- Floor of the battery bay in a mobile robot; the pack slides in from the rear and must stop in the right place.
- Datum: centre of the pack's underside, forward positive.
- Pack: 240 mm long, 236 wide, 126 high, 13 kg, edges rounded to 4 mm.
- Support: four spacers, 10 mm across flats with M6 threads, at x = 76.5 and -63.5, y = ±125. Their tops are 2 mm below the pack.
- Two side walls stand on the tray and share the spacers' screws.
- A foam pad on the rear door pushes the pack forward. Braking adds about 10 N.
- A gear guard passes at x = 124.5, ahead of the pack.
- Indoors, dry. One per robot, 1,000 a year.

The pack needs a smooth floor and a stop at its front end. One sheet with one bend gives both. It is 2 mm DC01, laser-cut and zinc plated.

The lip rises about 40 mm across the full 274 mm width. Its inner face is at x = 120, where the pack ends, and its outer face at 122 leaves 2.5 mm to the gear guard. The bend's inner radius is 3 mm, so the pack's 4 mm edge seats against the lip without riding up.

The width brings the sheet out over the spacers at y = ±125, where 6.6 mm holes pass the screws that also clamp the side walls. A 150 by 166 mm window saves 0.4 kg and leaves strips 35 mm wide under each side of the pack. The sheet ends 20 mm short of the pack's rear.

The part in build123d (millimetres):

```python
"""Battery tray. The origin is on the sheet's underside, 2 mm below the centre of the pack's underside."""

from build123d import *

RIB_Y = 125
TRAY_SHEET = 2
BULKHEAD_W = 274
BATTERY_X = -271.5
BATTERY_L = 240
BATTERY_W = 236
SHELF_X = -265
BAY_FOOT_X = 70
BAY_EAR_X = 100


def corners(x, y):
    return [(x, y), (-x, y), (-x, -y), (x, -y)]


CLEAR = {3: 3.4, 4: 4.5, 5: 5.5, 6: 6.6, 8: 9, 10: 11}
UNDER = (Align.CENTER, Align.CENTER, Align.MAX)


def above(points, z):
    """Places on a face that looks up; a place's z points out of the metal."""
    return [Pos(x, y, z) for x, y in points]


def bore(places, d, depth):
    with Locations(*places):
        Cylinder(d / 2, depth, align=UNDER, mode=Mode.SUBTRACT)


def folded(path, thickness, width):
    """Sheet bent along a middle line in XZ, with an inside radius of one and a half thicknesses."""
    with BuildPart(mode=Mode.PRIVATE) as sheet:
        with BuildSketch(Plane.XZ):
            with BuildLine():
                FilletPolyline(*path, radius=2 * thickness)
            trace(line_width=thickness)
        extrude(amount=width / 2, both=True)
    return sheet.part


TRAY_SPOTS, SHELF_SPOTS = ([(SHELF_X + x, y) for x, y in corners(reach, RIB_Y)] for reach in (BAY_FOOT_X, BAY_EAR_X))
TRAY_LIP = (BATTERY_L + TRAY_SHEET) / 2
BATTERY_TRAY_PATH = [(20 - BATTERY_L / 2, 1), (TRAY_LIP, 1), (TRAY_LIP, 40)]

with BuildPart() as tray:
    add(folded(BATTERY_TRAY_PATH, TRAY_SHEET, BULKHEAD_W))
    with BuildSketch():
        with Locations((10, 0)):
            RectangleRounded(BATTERY_L - 90, BATTERY_W - 70, 15)
    extrude(amount=TRAY_SHEET, mode=Mode.SUBTRACT)
    bore(above([(x - BATTERY_X, y) for x, y in TRAY_SPOTS], TRAY_SHEET), CLEAR[6], TRAY_SHEET)

result = tray.part
```
